Needed 6,000 times a year, this rotating part carries a robot's arm link on one face and a gear cup on the other, and runs on crossed rollers of Ø5 centred on Ø62, 11.5 mm from the link's face, inside an outer ring of Ø63 bore. From that same face, the link brings a Ø20 pin, eight M8 screws on Ø42 and a 53 × 1 O-ring; a lip seal for a Ø58 shaft sits from 2.8 to 6.8 mm; and the cup's Ø40 boss seats at 15 mm, centred by a Ø20 pilot that enters the pin's bore 4 mm deep from behind, with eight M6 screws on Ø30, midway between the M8 angles and reaching 10 mm in, and two 3 × 10 dowels on Ø26, in line with M8 screws and standing 2.8 mm proud. It takes 182 N m of torque, 1,320 N and 313 N m of tilt for a moment, with grease behind it.

The raceway and seal land must be hard, while the threads need a tough core. That points to 16MnCr5: turned, drilled and tapped soft, then case-hardened and ground. The threads are masked while the steel takes up carbon, or they would turn hard and brittle too.

I make the bearing's inner ring and the flange one solid piece, so no joint lies between the rollers and the link's face.

- The vee reaches down to Ø54.9, which leaves about 2.5 mm to the M8 threads. A small relief at its bottom lets the grinding wheel run out.
- The Ø61 outside clears the outer ring by 1 mm.
- The seal land is Ø58 up to 7.2 mm, with a cone at the front that leads in the lip.
- The dowel holes end on a shoulder 7.2 deep, so the pins stand proud by the right amount. A Ø2.5 vent lets the air out.
- The face groove is 0.8 deep for the 1 mm O-ring and surrounds every hole. The M8 holes run through, so their screws also need sealant.

The model, in CadQuery:

```python
"""Output ring."""

import math
import cadquery as cq

SPLIT_AT = 11.5  # joint between the outer ring's halves, and the rollers' plane
CUP_AT = 15
EDGE = 0.5  # chamfers on outer edges
LEAD = 0.3  # chamfers on pilots and bores
CORNER = 0.4  # radius in turned corners
ROLLER_D = 5
ROLLER_PCD = 62
VEE = ROLLER_D / math.sqrt(2)  # from the rollers' circle to each corner of their square track. It has no play: the rollers' size class is picked from the rings as measured, for a light preload
RACE_GAP = 1  # between inner and outer ring
VEE_RELIEF = 0.5  # the wheel runs out here, at the inner corner of the track
SEAL_D = 58
SEAL_LAND = 7.2  # length of its land on the output ring
OUTPUT_H = 16
OUTPUT_BORE = 20  # H7, centres the load
OUTPUT_PCD, OUTPUT_HOLES, OUTPUT_THREAD = 42, 8, 8  # M8, for 12 of screw at most, set with sealant
OUTPUT_GROOVE = (53.1, 55.9, 0.8)  # inner and outer diameter, depth: for the O-ring 53 x 1, which rings all holes of this face against the load's closed flange
OUTPUT_RECESS_D = 53
CUP_PCD = 30
CUP_SCREWS = 8
CUP_THREAD = 6
CUP_SCREW_ANGLE = 180 / CUP_SCREWS
DOWEL_PCD = 26
DOWELS = 2
DOWEL_D = 3
DOWEL_AT = 7.8
DOWEL_VENT_D = 2.5
MOUTH = 0.8  # a hole's mouth is chamfered so much wider than the hole
OUTPUT_RING = [
    (OUTPUT_BORE, 0),
    (SEAL_D - 0.8, 0),
    (SEAL_D, 1.2),  # lead-in for the seal's lip
    (SEAL_D, SEAL_LAND),
    (ROLLER_PCD - RACE_GAP, SEAL_LAND),
    (ROLLER_PCD - RACE_GAP, SPLIT_AT - VEE + RACE_GAP / 2),
    (ROLLER_PCD - 2 * (VEE - VEE_RELIEF), SPLIT_AT - VEE_RELIEF),
    (ROLLER_PCD - 2 * VEE, SPLIT_AT - VEE_RELIEF),
    (ROLLER_PCD - 2 * VEE, SPLIT_AT + VEE_RELIEF),
    (ROLLER_PCD - 2 * (VEE - VEE_RELIEF), SPLIT_AT + VEE_RELIEF),
    (ROLLER_PCD - RACE_GAP, SPLIT_AT + VEE - RACE_GAP / 2),
    (ROLLER_PCD - RACE_GAP, OUTPUT_H),
    (OUTPUT_RECESS_D + 2 * (OUTPUT_H - CUP_AT), OUTPUT_H),
    (OUTPUT_RECESS_D, CUP_AT),
    (OUTPUT_BORE, CUP_AT),
]


def turned_edges(*corners):
    """A filter for the round edges at these (diameter, z)."""
    return lambda e: e.geomType() == "CIRCLE" and any(
        abs(2 * e.radius() - d) < 1e-4 and abs(e.Center().z - z) < 1e-4 for d, z in corners
    )


def polar(r, degrees):
    return r * math.cos(math.radians(degrees)), r * math.sin(math.radians(degrees))


def bolt_circle(pcd, count, first=0):
    return [polar(pcd / 2, first + 360 * k / count) for k in range(count)]


def through_holes(points, d, length, mouth=MOUTH):
    """Holes from z = 0 up, chamfered at both ends, to be cut from a piece."""
    c = mouth / 2
    hole = (
        cq.Workplane("XZ")
        .polyline([(0, 0), (d / 2 + c, 0), (d / 2, c), (d / 2, length - c), (d / 2 + c, length), (0, length)])
        .close()
        .revolve(360, (0, 0, 0), (0, 1, 0))
        .val()
    )
    return cq.Workplane("XY").pushPoints(points).eachpoint(lambda loc: hole.moved(loc))


LOAD_HOLES = bolt_circle(OUTPUT_PCD, OUTPUT_HOLES)
CUP_SCREW_HOLES = bolt_circle(CUP_PCD, CUP_SCREWS, CUP_SCREW_ANGLE)
DOWEL_HOLES = bolt_circle(DOWEL_PCD, DOWELS)

ring = (
    cq.Workplane("XZ")
    .polyline([(d / 2, z) for d, z in OUTPUT_RING])
    .close()
    .revolve(360, (0, 0, 0), (0, 1, 0))
    .edges()
    .filter(turned_edges((ROLLER_PCD - RACE_GAP, SEAL_LAND), (ROLLER_PCD - RACE_GAP, OUTPUT_H)))
    .chamfer(LEAD)
    .edges()
    .filter(turned_edges((SEAL_D, SEAL_LAND), (OUTPUT_RECESS_D, CUP_AT)))
    .fillet(CORNER)
    .edges()
    .filter(turned_edges((OUTPUT_BORE, 0), (OUTPUT_BORE, CUP_AT)))
    .chamfer(EDGE)
)

inner, outer, depth = OUTPUT_GROOVE
ring = ring.cut(cq.Workplane("XY").circle(outer / 2).circle(inner / 2).extrude(depth))

ring = ring.cut(through_holes(LOAD_HOLES, OUTPUT_THREAD, CUP_AT))
ring = ring.cut(through_holes(CUP_SCREW_HOLES, CUP_THREAD, CUP_AT))

# dowel seats, with a shoulder and a vent
ring = ring.cut(through_holes(DOWEL_HOLES, DOWEL_VENT_D, CUP_AT, MOUTH / 2))
ring = (
    ring.copyWorkplane(cq.Workplane("XY", origin=(0, 0, CUP_AT)))
    .pushPoints(DOWEL_HOLES)
    .cskHole(DOWEL_D, DOWEL_D + MOUTH / 2, 90, CUP_AT - DOWEL_AT)
)

result = ring
```
